Upper half of a child's two-stick handset; it carries the board and will be dropped. 20,000 a year. Datum: x right, y away from the pilot, z up from the sole.

- Lower shell: joint at z 17, 114 wide, y −48 to 18.5. Its lip is 1.2 high, 1.05 inside the outline.
- Sticks: pivots at (±25, 0, 29.5), swing 25°, each with a dome of radius 13.5 that must close its opening. A Ø5 neck starts 13.2 above the pivot.
- Board: top face at z 22; screws at (±8, 9) and (±18, −23).
- Lower shell's screw posts: tops at z 20, at (±42, −10) and (±40, −35). All screws are 2.2 × 9.5 tapping.
- Trim keys 11 × 3.4 at (±32.5, −24), turned ±12°, tops at z 36.5.
- Power slider 8 × 5.4 at (0, −23), travel 2 along x.
- Lamp 2.6 × 11 at (0, −6).

Drops and self-tapping screws call for a tough plastic, so the shell is injection moulded in ABS, parted at the joint. Its walls are 2 mm thick. Round the sticks they are 1.5 mm over the domes and 1.35 mm at the upright sides, and they thin to 0.6 mm at the edge of each opening.

A turret rises round each stick. Its inside is a sphere 0.5 mm clear of the dome, and its opening is 18.6 mm across. At 25° the neck's edge reaches 7.9 mm from the centre, so it clears the rim by about 1.4 mm.

Eight bosses hang from the deck: four end at the board's face and four at the posts. Each is 4.4 mm across with a tapered 1.9 mm pilot and a countersunk mouth.

The key and lamp windows leave 0.2 mm all round. The slider's window is 11 mm long, which gives 0.5 mm past each end of the stroke.

The rim is recessed for the lower lip with 0.2 mm of play. A small niche on the pilot's side and a shallow crease round the outer side of each turret complete the outside.

The model, in FreeCAD:

```python
"""Top shell."""

import math
import FreeCAD as App
import Part
from FreeCAD import Vector

LINE_W = 1
PAD_RIM = [(0, 16.5), (13, 17), (27, 18.5), (40, 12), (49, -2), (55, -17), (57, -32), (53, -43), (43, -48), (32, -46), (22, -40), (11, -39), (0, -39)]
PAD_DECK = [(0, 10), (13, 11), (26, 12), (35, 8), (40, -2), (43, -12), (45, -22), (44, -30), (39, -35), (31, -34), (22, -32), (11, -31), (0, -31)]
SEAM_Z, DECK_Z, WALL, DRAFT = 17, 33, 2, 1
LIP_H, LIP_IN, LIP_PLAY = 1.2, 1.05, 0.2  # stepped joint of the shells
STICK_X = 25
PIVOT_Z = 29.5
DOME_R = 13.5
DOME_PLAY = 0.5
MOUND_TOP, MOUND_HOLE, RING_R, RING_Z = 40.6, 9.3, 17, 34.5
CREASE_R, CREASE_ARC, CREASE_DEEP = 19.5, (-70, 15), 0.4  # a moulded line round the outer side of each turret
NICHE_D, NICHE_Y, NICHE_Z, NICHE_WALL = 4.5, -37.6, 24, 1.5  # the small recess between the grips
KEY_X = 32.5
KEY_Y = -24
KEY_TURN = 12
KEY = (11, 3.4)
SLIDER_Y, SLIDER, SLIDER_TRAVEL = -23, (8, 5.4), 2
SLIDER_PLAY = 0.5
LENS_Y, LENS = -6, (11, 2.6)
PLAY = 0.2
TX_TOP = 22
PILOT_D = 1.9
PILOT_END = 31
BOSS_D = 4.4
POST_TOP = 20
BOARD_SCREWS = [(-8, 9), (8, 9), (-18, -23), (18, -23)]
CASE_SCREWS = [(-42, -10), (42, -10), (-40, -35), (40, -35)]
tan = lambda degrees: math.tan(math.radians(degrees))
sin = lambda degrees: math.sin(math.radians(degrees))
cos = lambda degrees: math.cos(math.radians(degrees))


def peg(diameter, at, height, draft):
    """A round boss or core pin that stands on `at`; a positive draft narrows it toward its far end."""
    return Part.makeCone(diameter / 2, diameter / 2 - height * tan(draft), height, Vector(*at))


def all_round(half):
    return [Vector(x, y, 0) for x, y in half + [(-x, y) for x, y in half[-2:0:-1]]]


def rim_points(inset=0.0):
    points = all_round(PAD_RIM)
    moved = []
    for k, p in enumerate(points):
        along = points[(k + 1) % len(points)] - points[k - 1]
        moved.append(p + along.cross(Vector(0, 0, inset)) / along.Length)
    return moved


def spline(points, start, end):
    """A cubic curve through points at the parameters 0, 1, 2 and so on, with exact end tangents."""
    last = len(points) - 1
    slopes = [start] + [Vector(0, 0, 0)] * (last - 1) + [end]
    for _ in range(40):  # the slopes that keep the curvature continuous
        for k in range(1, last):
            slopes[k] = ((points[k + 1] - points[k - 1]) * 3 - slopes[k - 1] - slopes[k + 1]) / 4
    poles = [points[0], points[0] + start / 3]
    poles += [points[k] * 2 + slopes[k] * 2 / 3 - points[k + 1] + slopes[k + 1] / 3 for k in range(1, last)]
    poles += [points[-1] - end / 3, points[-1]]
    curve = Part.BSplineCurve()
    curve.buildFromPolesMultsKnots(poles, [4] + [1] * (last - 1) + [4], [float(k) for k in range(last + 1)], False, 3)
    return curve.toShape()


def outline(points, z):
    """A closed curve in a left and a right half."""
    half = points[:len(PAD_RIM)]
    side = lambda s: spline([Vector(s * p.x, p.y, z) for p in half], Vector(s * half[1].x, 0, 0), Vector(-s * half[-2].x, 0, 0))
    return Part.Wire([side(1), side(-1)])


def pillow(inset=0.0):
    """The outside of the top shell; with an inset, a room inside it that runs on past the seam."""
    rise = DECK_Z - SEAM_Z - inset
    wires = []
    for a in range(-10 if inset else 0, 81, 10):
        up = sin(a) / sin(80)
        inward = 0.92 * (1 - cos(max(a, 0))) / (1 - cos(80)) + 0.08 * up
        wires.append(outline([p + (q - p) * inward for p, q in zip(rim_points(inset), all_round(PAD_DECK))], SEAM_Z + rise * up))
    return Part.makeLoft(wires, True, False, False, 8)


def lip(inset, height):
    return Part.makeLoft([outline(rim_points(inset + d), SEAM_Z + z) for d, z in ((-0.05, -0.5), (0.05, height))], True, True)


def mound(inset=0.0):
    """The turret round a stick: a ring and a part of a sphere; with an inset, the room inside it."""
    sphere, ring, level = DOME_R + DOME_PLAY + 1.5 - inset, RING_R - inset * 0.9, RING_Z - inset
    at = lambda x, z: Vector(x, 0, z)
    on = lambda z: at(math.sqrt(sphere ** 2 - (z - PIVOT_Z) ** 2), z)
    top, foot = (MOUND_TOP, SEAM_Z + 1) if not inset else (min(MOUND_TOP - 0.3, PIVOT_Z + math.sqrt(sphere ** 2 - MOUND_HOLE ** 2)), SEAM_Z + 2)
    corners = [on(top), at(0, top), at(0, foot), at(ring + 0.3, foot), at(ring, level)]
    profile = [Part.Arc(on(level), on((level + top) / 2), on(top)).toShape()]
    if inset:
        profile += Part.makePolygon(corners + [on(level)]).Edges
    else:
        profile += Part.makePolygon(corners).Edges
        profile.append(Part.Arc(at(ring, level), at(ring - 0.8, level + 0.6), at(ring - 1.6, level)).toShape())
        profile.append(Part.LineSegment(at(ring - 1.6, level), on(level)).toShape())
    turret = Part.Face(Part.Wire(profile)).revolve(Vector(0, 0, 0), Vector(0, 0, 1), 360)
    turret.rotate(Vector(0, 0, 0), Vector(0, 0, 1), -90)
    return [turret.translated(Vector(s * STICK_X, 0, 0)) for s in (-1, 1)]


def niche(grow=0.0):
    return peg(NICHE_D + 2 * grow, (0, NICHE_Y, NICHE_Z - grow), DECK_Z - NICHE_Z + grow, -DRAFT)


def top_room(inset):
    room = pillow(inset).fuse(mound(inset * 1.5 / WALL))
    return room.cut(niche(inset * NICHE_WALL / WALL))


def creases():
    start, end = CREASE_ARC
    middle = (start + end) / 2
    r = LINE_W / 2
    inner, outer = CREASE_R - r, CREASE_R + r
    at = lambda radius, a, on=0: Vector(STICK_X + radius * cos(a) - on * sin(a), radius * sin(a) + on * cos(a), NICHE_Z)
    slot_arc = Part.Wire([
        Part.Arc(at(outer, start), at(outer, middle), at(outer, end)).toShape(),
        Part.Arc(at(outer, end), at(CREASE_R, end, r), at(inner, end)).toShape(),
        Part.Arc(at(inner, end), at(inner, middle), at(inner, start)).toShape(),
        Part.Arc(at(inner, start), at(CREASE_R, start, -r), at(outer, start)).toShape(),
    ])
    rib = Part.Face(slot_arc).extrude(Vector(0, 0, DECK_Z - NICHE_Z + 1))
    floor = pillow().translated(Vector(0, 0, -CREASE_DEEP))
    return [side.cut(floor) for side in (rib, rib.mirror(Vector(0, 0, 0), Vector(1, 0, 0)))]


def slot(length, width, height, at, turn):
    """An upright slot with round ends, centred on `at`."""
    r = width / 2
    x = length / 2 - r
    wire = Part.Wire([
        Part.LineSegment(Vector(-x, -r, 0), Vector(x, -r, 0)).toShape(),
        Part.Arc(Vector(x, -r, 0), Vector(x + r, 0, 0), Vector(x, r, 0)).toShape(),
        Part.LineSegment(Vector(x, r, 0), Vector(-x, r, 0)).toShape(),
        Part.Arc(Vector(-x, r, 0), Vector(-x - r, 0, 0), Vector(-x, -r, 0)).toShape(),
    ])
    solid = Part.Face(wire).extrude(Vector(0, 0, height))
    solid.Placement = App.Placement(Vector(*at), App.Rotation(Vector(0, 0, 1), turn))
    return solid


def top_windows():
    z, height = DECK_Z - WALL - 0.5, WALL + 1
    windows = [slot(KEY[0] + 2 * PLAY, KEY[1] + 2 * PLAY, height, (s * KEY_X, KEY_Y, z), s * KEY_TURN) for s in (-1, 1)]
    length, width = SLIDER[0] + SLIDER_TRAVEL + 2 * SLIDER_PLAY, SLIDER[1] + 3 * PLAY
    slider = Part.makeBox(length, width, height, Vector(-length / 2, SLIDER_Y - width / 2, z))
    windows.append(slider.makeFillet(1, [e for e in slider.Edges if e.BoundBox.ZLength > height / 2]))
    windows.append(slot(LENS[0] + 2 * PLAY, LENS[1] + 2 * PLAY, height, (0, LENS_Y, z), 90))
    windows += [Part.makeCylinder(MOUND_HOLE, 3, Vector(s * STICK_X, 0, MOUND_TOP - 2)) for s in (-1, 1)]
    return windows


shell = pillow().cut(creases() + [niche()])
shell = shell.fuse(mound())
shell = shell.cut(top_room(WALL))
shell = shell.cut(lip(LIP_IN - LIP_PLAY, LIP_H + LIP_PLAY))
for places, foot in ((BOARD_SCREWS, TX_TOP), (CASE_SCREWS, POST_TOP)):
    for x, y in places:
        shell = shell.fuse(peg(BOSS_D, (x, y, foot), DECK_Z - WALL + 0.3 - foot, -0.6))
        shell = shell.cut(peg(PILOT_D, (x, y, foot), PILOT_END - foot, 0.55))
        shell = shell.cut(peg(PILOT_D + 0.6, (x, y, foot), 0.4, 45))
shell = shell.cut(top_windows())

result = shell.removeSplitter()
Part.show(result)
```
